- Small wheel of a chain drive on a rover, sitting on the gearmotor's output shaft.
- Chain: No. 25, pitch 6.35 mm, 3.2 mm between inner plates, side plates 5.8 mm high. It drives a 21-tooth wheel that must turn about 1.6 times slower.
- Datum: the outer face of the plate that carries the gearmotor. The chain's middle is 10.6 mm above it.
- Shaft: 10 mm, ending 14 mm above the datum. Its 3 mm key runs from 1 to 13 mm, with its top 6.2 mm from the axis.
- Four screw heads stand 2.2 mm above the datum, from 15 mm off the axis outward.
- The shaft's end has no thread, yet the pinion must not creep along it.
- Four needed yearly; peak chain pull 516 N in either direction.

Thirteen teeth give the 1.62:1 step. Their pitch radius is 13.3 mm, so the peak torque is 516 N x 13.3 mm = 6.9 N m, which goes through the key.

Nothing can clamp the pinion from the shaft's end, so its hub carries an M4 set screw, a quarter turn from the key. The hub is 18 mm across: 4 mm of thread beside the 10 mm bore, and still about 1 mm inside the chain's plates where they wrap round. It also passes between the gearmotor's screw heads.

The pinion is 10.5 mm long, with 2.8 mm teeth at its outer end. That puts them in the chain's plane and leaves 1.5 mm between hub and plate.

I turn it from 303 stainless steel, mill the teeth, broach a 3 mm keyway and tap the cross hole in a jig.

CAD program (CadQuery, mm):

```python
"""Chain pinion. z = 0 lies in the outer face of the teeth, 12 mm above the outer face of the gearmotor's plate, and z points away from that plate."""

import math
import cadquery as cq

EDGE_BREAK = 0.5
CHAIN_PITCH = 6.35
PINION_TEETH = 13
TOOTH_W = 2.8
TOOTH_SEAT = 1.72
PINION_W, PINION_HUB, PINION_SCREW = 10.5, 18, 3.8
MOTOR_SHAFT = 10
MOTOR_KEY_W = 3
PINION_KEYWAY_TO = 6.4

PINION_BORE = MOTOR_SHAFT + 0.03


def pitch_radius(teeth):
    return CHAIN_PITCH / 2 / math.sin(math.pi / teeth)


def tip_diameter(teeth):
    return round(CHAIN_PITCH * (0.6 + 1 / math.tan(math.pi / teeth)), 1)


def tooth_gap(teeth):
    """One gap, on +X: the roller's seat, and flanks struck from the two neighbouring seats."""
    seat = pitch_radius(teeth)
    turn = 2 * math.pi / teeth
    reach = CHAIN_PITCH - TOOTH_SEAT
    flank = []
    for a in (0, 18, 36):
        angle = math.radians(a - 90) + turn / 2
        flank.append((seat * math.cos(turn) + reach * math.cos(angle), seat * math.sin(turn) + reach * math.sin(angle)))
    other = [(x, -y) for x, y in flank]
    return (
        cq.Workplane("XY")
        .moveTo(*flank[0])
        .threePointArc((seat - TOOTH_SEAT, 0), other[0])
        .threePointArc(other[1], other[2])
        .lineTo(other[2][0] + 4, other[2][1])
        .lineTo(flank[2][0] + 4, flank[2][1])
        .lineTo(*flank[2])
        .threePointArc(flank[1], flank[0])
        .close()
        .extrude(-TOOTH_W)
    )


hub_r, tip_r, bore_r = PINION_HUB / 2, tip_diameter(PINION_TEETH) / 2, PINION_BORE / 2

PINION_OUTSIDE = [
    (hub_r - EDGE_BREAK, -PINION_W),
    (hub_r, -PINION_W + EDGE_BREAK),
    (hub_r, -TOOTH_W),
    (tip_r, -TOOTH_W),
    (tip_r, -EDGE_BREAK),
    (tip_r - EDGE_BREAK, 0),
]
PINION_INSIDE = [
    (bore_r + EDGE_BREAK, 0),
    (bore_r, -EDGE_BREAK),
    (bore_r, -PINION_W + EDGE_BREAK),
    (bore_r + EDGE_BREAK, -PINION_W),
]

pinion = (
    cq.Workplane("XZ")
    .polyline(PINION_OUTSIDE + PINION_INSIDE)
    .close()
    .revolve(360, (0, 0, 0), (0, 1, 0))
)

gap = tooth_gap(PINION_TEETH)
for i in range(PINION_TEETH):
    pinion = pinion.cut(gap.rotate((0, 0, 0), (0, 0, 1), i * 360 / PINION_TEETH))

# Set screw hole, on +Y
screw = cq.Workplane("XZ", origin=(0, 0, PINION_SCREW - PINION_W)).circle(4 / 2).extrude(-PINION_HUB)
keyway = cq.Workplane("XY").box(PINION_KEYWAY_TO, MOTOR_KEY_W, 2 * PINION_W, centered=(False, True, True))

result = pinion.cut(screw).cut(keyway)
```
